- Plain bearing for slow shafts in the side frame of a pool robot, running in pool water without grease.
- Seat: a 19 mm bore in glass-filled PBT, open at both ends. The outer face is the datum. The bore is 6.35 mm deep, then widens to 20.4 mm; the frame ends 8 mm from the datum.
- Shafts: ground stainless, 15 mm, or a moulded journal tapering from 15.1 to 14.9 mm.
- A gear turns 2 mm outside the datum.
- Speed: up to 100 rpm, both ways. Radial load 50 N running, 150 N when a track jams and the shaft stands still.
- Fitted from outside, by hand or with a simple press.
- Six per robot, 120,000 a year.

Acetal slides well on steel and plastic when wet and hardly swells, so one moulded bush serves both kinds of shaft. The bore is moulded at 15.4 mm, and the press fit in the frame closes it by up to about 0.08 mm. That leaves at least 0.32 mm on the steel shaft and 0.22 mm on the journal, still room for water and fine dust.

It bears over about 8.9 mm. A jam gives 150/(15 x 8.9) = 1.1 MPa at rest. Running at 50 N it is 0.37 MPa at 0.08 m/s, a light duty.

The outside is 19.08 mm, a slight press fit. A barb 0.31 mm high, which reaches 0.35 mm beyond the frame's 19 mm bore, catches where that bore widens, so the bush needs no screw or glue. The 24 mm flange stops it from the outside and keeps the gear off the frame; at 1.7 mm thick it leaves 0.3 mm to the gear.

The mould parts in the flange. Two pins meet in the bore, and two jaws form the neck behind the barb.

CAD program (build123d, mm):

```python
"""Shaft bush."""

from build123d import *

FRAME_X = 161
JOURNAL_D = 15
BUSH_D = 19
BUSH_SEAT_X = 169
BUSH_PLAY, BUSH_PRESS, BARB, BARB_AT = 0.4, 0.08, 0.35, 6.5
GEAR_X = 171

# Water-lubricated bearing of drive shafts and brushes; its barb catches behind a step in the side frame
bore, outside, length, flange = (JOURNAL_D + BUSH_PLAY) / 2, (BUSH_D + BUSH_PRESS) / 2, BUSH_SEAT_X - FRAME_X, GEAR_X - BUSH_SEAT_X - 0.3
with BuildPart() as bush:
    with BuildSketch(Plane.XZ):
        Polygon((bore + 0.4, -flange), (BUSH_D / 2 + 2.5, -flange), (BUSH_D / 2 + 2.5, 0), (outside, 0), (outside, BARB_AT), (BUSH_D / 2 + BARB, BARB_AT),
                (BUSH_D / 2 + BARB, BARB_AT + 0.3), (outside - 0.3, length), (bore + 0.4, length), (bore, length - 0.4), (bore, 0.4 - flange), align=None)
    revolve(axis=Axis.Z)

result = bush.part
```
